At a robot's elbow, a crossed roller bearing sits round a hollow aluminium hub. Its inner ring needs clamping against the hub's shoulder.

1. The inner ring has a 200 mm bore, and its face reaches 226 mm diameter. Beyond that are the seal and parts that turn.
2. The ring stands 0.3 mm proud of the hub's end face.
3. The hub's end has a 170 mm bore and eight M6 threads, evenly spaced on a 185 mm circle.
4. A motor, 164 mm across its corners, goes in through the hub afterwards.
5. The bearing sees a tilting moment of about 2.8 kN m in the hardest hit on a stop.
6. One of the screws also holds a cable clip, so the outer face should be flat.
7. Make 200 a year, for indoor use.

A flat ring meets every point here, and S235 plate cut by laser is a cheap way to one. Only its screw holes need a second step, drilled in a jig.

The outside diameter is 216 mm. It covers 8 mm of the inner ring all round and stays 5 mm short of the edge of that ring's face, so it cannot touch the seal. The bore matches the hub's 170 mm and lets the motor through with 3 mm to spare on each side.

Because the bearing stands 0.3 mm proud, the ring presses on the bearing alone. The screws pull about 11 mm inside that contact, so a thin ring would dish; 15 mm of plate keeps it stiff. The tilting moment adds about 4 × 2,800 / (8 × 0.185) = 7.6 kN to one screw, which M6 screws of class 12.9 carry.

The part in CadQuery (millimetres):

```python
"""Hub ring."""

import cadquery as cq

CLEARANCE = {3: 3.4, 4: 4.5, 5: 5.5, 6: 6.6, 8: 9, 10: 11, 12: 13.5, 16: 17.5}

HUB_BORE, HUB_SHOULDER, HUB_PCD = 170, 216, 185
RING_THICKNESS = 15

result = (
    cq.Workplane("XY")
    .circle(HUB_SHOULDER / 2)
    .circle(HUB_BORE / 2)
    .extrude(RING_THICKNESS)
    .cut(
        cq.Workplane("XY")
        .polarArray(HUB_PCD / 2, 22.5, 360, 8)
        .circle(CLEARANCE[6] / 2)
        .extrude(RING_THICKNESS)
    )
)
```
